- Closes a rotary water joint and guides its turning stem; 2,000 a year.
- Datum: the housing's mouth face, 38 mm outside diameter.
- Housing: M30 x 1 thread behind a 31 mm counterbore that is 2.7 mm deep. It must be centred better than a thread can.
- Stem: 14.96 mm stainless shank. Its head, 31 mm across, has its shoulder 4.6 mm outside the mouth.
- Thrust bearing, 15 by 28 mm, presses outward on the inner end, 9 mm inside the mouth, with 3.9 kN.
- The stem's nose ends 25 mm inside the mouth, with 0.1 mm of radial clearance that must not close.
- Side pull from the supply hose: 250 N, acting on the housing 42 mm inside the mouth.
- Slow turning, greased, some water. Tightened to 25 N m with an ordinary spanner.

The stem turns directly in this part, so I make it of free-cutting brass, which runs well on stainless and needs no separate bush.

Length keeps the stem straight. The 15 mm bore runs through both thread and flange, 13.5 mm in all. With 0.04 mm of clearance the stem can tilt about 0.07 mm at its nose, and the pilot's play can add 0.03 mm, so the 0.1 mm allowed is only just kept. The 250 N side pull acts 40 mm from the bore's middle, so it loads the bore's ends most, with about 23 MPa; wear there is to be tested.

A 30.94 mm pilot, 2.5 mm long, centres the gland; the thread behind it only holds. About 4.3 mm of full thread carries the 3.9 kN at roughly 13 MPa in shear. A relief groove lets the thread finish cleanly before the pilot.

The flange is 4.5 mm thick, which leaves 0.1 mm to the stem's head. Two flats, 32 mm apart, take the spanner.

Thread, pilot, bearing face and bore are turned in one chucking. The outside is nickel plated; the fitting surfaces stay bare.

The model, in OpenSCAD:

```openscad
// Swivel gland. The stem's radial bearing, which takes the supply hose's side pull.

$fn = 96;

BODY_D = 38;
BODY_L = 56;
GLAND_FLANGE = 4.5;
GLAND_D = 30;
GLAND_L = 9;
GLAND_RELIEF = [28.6, 1.5];
GLAND_AF = 32;
PILOT_D = 30.94;
PILOT_L = 2.5;
GLAND_BORE = 15;

// Revolves [diameter, z] corners about z.
module turned(outline) {
    rotate_extrude()
        polygon([for (p = outline) [p[0] / 2, p[1]]]);
}

relief_d = GLAND_RELIEF[0];
relief_l = GLAND_RELIEF[1];

module gland() {
    intersection() {
        turned([
            [GLAND_BORE, -GLAND_L],
            [GLAND_D - 1.4, -GLAND_L],
            [GLAND_D, 0.7 - GLAND_L],
            [GLAND_D, -PILOT_L - relief_l],
            [relief_d, -PILOT_L - relief_l],
            [relief_d, -PILOT_L],
            [PILOT_D, -PILOT_L],
            [PILOT_D, 0],
            [BODY_D, 0],
            [BODY_D, GLAND_FLANGE - 1],
            [BODY_D - 2, GLAND_FLANGE],
            [GLAND_BORE + 1, GLAND_FLANGE],
            [GLAND_BORE, GLAND_FLANGE - 0.5],
        ]);
        cube([2 * BODY_D, GLAND_AF, BODY_L], center = true);  // spanner flats
    }
}

gland();
```
